Turning at 2,700 rpm with up to 0.14 N m, this upright shaft drives a grease pump's gears from a motor coupling above. Heights count from the floor of the gear pocket: a gear 2.47 mm wide at the bottom has a 4 mm bore with a flat 1.53 mm from its axis, a 4 mm bush stands at 6.5 to 14.5 mm, a 6 mm lip seal at 18.5 to 24.5 mm and a 6 mm bush at 77.5 to 87.5 mm, and the coupling's 3 mm slot runs from 89.5 to 98 mm, with a mouth that widens downward over its lowest 1.5 mm. At 4.0 MPa the grease pushes the gear sideways with 4.0 x 9.5 x 2.47 = 94 N; the shaft enters the seal and upper bush from below, works in grease at 5 to 40 °C, and is needed 8,000 times a year.

The bushes set two diameters: 3.96 mm at the gear and 5.95 mm above, turned from C45 and ground. The gear end is induction-hardened against wear.

The sideways load acts 5.25 mm below the lower bush. There the thin end sees 94 x 5.25 / (π x 3.96³ / 32) = 81 MPa, which C45 carries easily.

The step between the diameters is 14.3 mm from the lower end and rests on the lower bush. This holds the shaft's end 0.2 mm above the pocket's floor, so it does not rub there.

A flat 2.8 mm long, 1.5 mm from the axis, drives the gear. At the top, a tang 2.8 mm thick and 9 mm long fits the coupling's slot with 0.2 mm of play and stops 0.8 mm short of its end, so the coupling cannot press the shaft down. The tip tapers by 0.6 mm a side over 1.5 mm. This alone would not save the seal's lip on the way up: further down, the lip would sink toward the tang's flats, then meet two square shoulders that stand out (5.95 - 2.8) / 2 = 1.58 mm and can cut it. So the shaft does not go in bare: a smooth, greased steel cap with a tapered nose, 5.95 mm across and with a slot 2.9 mm wide and 9 mm deep, fills out the tang to the full round. The slot is open at both sides for 8 mm; its last 1 mm closes round the tip's taper with a wall of 0.2 to 0.6 mm, so that the cap cannot slip sideways and bare the shoulders. The cap passes through the seal and the upper bush with the shaft, and is lifted off above.

The part in build123d (millimetres):

```python
"""Pump shaft, upright; z = 0 is its lower end, 0.2 mm above the gear pocket's floor."""

from build123d import *

DOWN = (Align.CENTER, Align.CENTER, Align.MAX)
CUT = Mode.SUBTRACT
SHAFT_D, JOURNAL_D, JOURNAL_L, SHAFT_L, FLAT_X, FLAT_L, TANG_T, TANG_L = 5.95, 3.96, 14.3, 97, 1.5, 2.8, 2.8, 9
SHAFT_LEAD = (0.6, 1.5)


def turned(*profile):
    """A solid of revolution about z, from (radius, z) points."""
    with BuildPart() as solid:
        with BuildSketch(Plane.XZ):
            Polygon(*profile, align=None)
        revolve(axis=Axis.Z)
    return solid.part


r, j = SHAFT_D / 2, JOURNAL_D / 2
with BuildPart() as shaft:
    add(turned((0, 0), (j - 0.3, 0), (j, 0.3), (j, JOURNAL_L), (r - 0.3, JOURNAL_L), (r, JOURNAL_L + 0.8), (r, SHAFT_L - SHAFT_LEAD[1]), (r - SHAFT_LEAD[0], SHAFT_L), (0, SHAFT_L)))
    with Locations((FLAT_X, 0)):
        Box(2, SHAFT_D, FLAT_L, align=(Align.MIN, Align.CENTER, Align.MIN), mode=CUT)
    with Locations((0, 0, SHAFT_L)), GridLocations(TANG_T + SHAFT_D, 1, 2, 1):  # the tang; a fitting cap takes it through the seal
        Box(SHAFT_D, SHAFT_D + 1, TANG_L, align=DOWN, mode=CUT)

result = shaft.part
```
